Between a drone's arm and its motor sits a box that holds the motor's speed controller and carries the motor's load. x runs outward along the arm from the rotor's axis; z = 0 is the box's underside.

- Below: a saddle, 32 mm wide, from x = -52 to 44. It has M4 threads at x = 1 and 36, 12 mm to either side, and an 18 mm cable hole at x = 18.
- Above: a 3 mm motor plate with its underside at z = 22 and 3.4 mm holes at x = -78, -52 and 40, 25 mm to either side. Four M4 screws hold the motor from below, at x = -15.6 and 15.6, 15.6 mm to either side; their heads hang 2.2 mm under the plate.
- The motor's bell, 98 mm across, turns 7 mm above the plate. The motor must come off together with its plate, without taking the bell apart.
- Controller: 72 × 31 × 17 mm, potted, carrying 23 A in hover. Its heat must get out.
- Load: 155 N upward and 6.5 N m about the vertical.
- Water that gets in must run out.
- 1,600 boxes a year.

Heat and load both pass through this box, so it is aluminium, milled from solid 6061. The controller is bonded to the 2 mm floor, which spreads its heat to the outer faces. The walls are 1.5 mm.

The box is 126 mm long, from x = -82 to 44, and 58 mm wide. That leaves nearly 6 mm between the controller and the four screw posts beside it. With 17 mm of controller on the floor, 3 mm stays free under the plate, and 0.8 mm under the heads of the two motor screws that overlap it.

The four posts away from the motor have M3 threads, 7 mm deep, for screws from above. The two at x = 40 lie 47 mm from the rotor's axis, under the bell, where no key reaches from above. They are drilled right through at 3.4 mm, so their M3 × 30 bolts go in from below and the motor lifts off whole. Each takes a 4 mm high lock nut on top of the plate, which a flat spanner holds from the side, under the bell; the bolt ends 5 mm above the plate, 2 mm short of the bell.

Four 4.5 mm holes and the 18 mm cable hole match the saddle. Two 3 mm drains open beside the controller.

The part in build123d (millimetres):

```python
"""Controller box."""

from build123d import *

CLEAR = {3: 3.4, 4: 4.5, 5: 5.5, 6: 6.6}
PITCH = {3: 0.5, 4: 0.7, 5: 0.8, 6: 1.0}
WIRE_HOLE_D, WIRE_HOLE_X = 18, 18
BOX_START, BOX_END, BOX_W, BOX_H, BOX_FLOOR, BOX_WALL, BOX_CORNER = -82, 44, 58, 22, 2, 1.5, 4
BOX_HOLES = [(x, y) for x in (1, 36) for y in (12, -12)]
DRAIN_D, DRAINS = 3, [(-66, 21), (-66, -21)]
LID_Y = 25
LID_SCREWS = [(x, y) for x in (-78, -52) for y in (LID_Y, -LID_Y)]
LID_BOLTS = [(40, LID_Y), (40, -LID_Y)]  # these lie under the bell and are driven from below, so that a motor comes off whole
LID_HOLES = LID_SCREWS + LID_BOLTS
LID_THREAD, LID_CORE = 7, 10


def boss(d, start, end, spots=((0, 0),), on=Plane.XY, mode=Mode.ADD):
    """Cylinders from start to end along the plane's normal."""
    with Locations(*[on.location * Pos(x, y, (start + end) / 2) for x, y in spots]):
        Cylinder(d / 2, abs(end - start), mode=mode)


def bore(d, start, end, spots=((0, 0),), on=Plane.XY):
    boss(d, start, end, spots, on, Mode.SUBTRACT)


def tapped(d, start, end, depth, spots=((0, 0),), on=Plane.XY):
    """A blind thread from start to end, over a core hole that goes on to depth."""
    bore(d, start, end, spots, on)
    bore(d - PITCH[d], end, depth, spots, on)


def box_outline():
    with BuildSketch(mode=Mode.PRIVATE) as outline:
        with Locations(((BOX_START + BOX_END) / 2, 0)):
            RectangleRounded(BOX_END - BOX_START, BOX_W, BOX_CORNER)
    return outline.sketch


with BuildPart() as box:
    extrude(box_outline(), amount=BOX_H)
    with BuildSketch(Plane.XY.offset(BOX_FLOOR)) as room:
        with Locations(((BOX_START + BOX_END) / 2, 0)):
            Rectangle(BOX_END - BOX_START - 2 * BOX_WALL, BOX_W - 2 * BOX_WALL)
        with Locations(*LID_HOLES):
            Circle(3.8, mode=Mode.SUBTRACT)
        fillet(room.vertices(), 3.5)
    extrude(amount=BOX_H, mode=Mode.SUBTRACT)
    bore(CLEAR[4], 0, BOX_FLOOR, BOX_HOLES)
    bore(WIRE_HOLE_D, 0, BOX_FLOOR, [(WIRE_HOLE_X, 0)])
    bore(DRAIN_D, 0, BOX_FLOOR, DRAINS)
    tapped(3, BOX_H, BOX_H - LID_THREAD, BOX_H - LID_CORE, LID_SCREWS)
    bore(CLEAR[3], 0, BOX_H, LID_BOLTS)

result = box.part
```
